In a clean-room lift trolley, half a turn of a cam raises an aluminium platform that carries a quartz boat. The cam needs a durable track on the platform's underside. Design that track.

- **Cam:** hardened steel disc, 30 mm in diameter and 6 mm wide with 0.3 mm chamfers, turning on a shaft 3.1 mm off its centre. Its line of contact wanders up to 3.1 mm lengthwise from the point opposite the shaft.
- **Height:** with the platform lowered, the rim stands 5.0 mm from the platform. It must then be free of the track by 0.1 to 0.3 mm.
- **Platform:** flat, with two 6-32 threads 13 mm either side of the shaft's axis, lengthwise, in line with the cam.
- **Load:** 38 N while sliding, 68 N standing.
- **Surroundings:** a trace of PFPE grease, isopropanol wiping, no paint or zinc.
- **Quantity:** 60 a year.

Thickness is the size that matters: 4.8 mm leaves 0.2 mm under the lowered cam. Both faces are therefore ground after hardening, which also removes any warp.

The material is 420 stainless at 52 HRC, which needs no plating. The standing load presses on 5.4 mm of rim, giving 0.418 x √(68 x 200,000 / (5.4 x 15)) = 171 MPa, low for hardened steel.

The blank is laser cut from sheet, as 60 a year do not pay for a punch. Its holes are drilled and countersunk while the steel is soft.

The screw heads must be sunk. At mid-turn the rim passes only 1.8 mm above the track at the near edge of a 5.7 mm cap head, which is 3.5 mm high. Between the countersinks 18.9 mm of face stays whole, and the contact keeps within 3.1 mm of its middle.

The outline, 40 x 14 mm with 4.5 mm corner radii, leaves 3.45 mm of steel beyond each countersink at the end and sides.

The model, in build123d:

```python
"""Wear plate. The cam slides on it in a film of PFPE grease.

Drawn upside down: the track faces up at Z = 0, and the platform lies against the lower face.
"""

from build123d import *

CLEAR_D = 3.8
SUNK_D = 7.1
SUNK_ANGLE = 82
CAM_D = 30
THROW = 3.1
CAM_RELIEF = 0.2  # lowered, the platform lies on its rests and the cam is free
SHAFT_Z = 10.1
GAP = 6.8
WEAR_L, WEAR_W, WEAR_R, WEAR_PITCH = 40, 14, 4.5, 26
WEAR_T = GAP + SHAFT_Z + THROW - CAM_D / 2 - CAM_RELIEF

with BuildPart() as plate:
    with BuildSketch():
        RectangleRounded(WEAR_L, WEAR_W, WEAR_R)
    extrude(amount=-WEAR_T)
    with GridLocations(WEAR_PITCH, 0, 2, 1):
        CounterSinkHole(CLEAR_D / 2, SUNK_D / 2, counter_sink_angle=SUNK_ANGLE)

result = plate.part
```
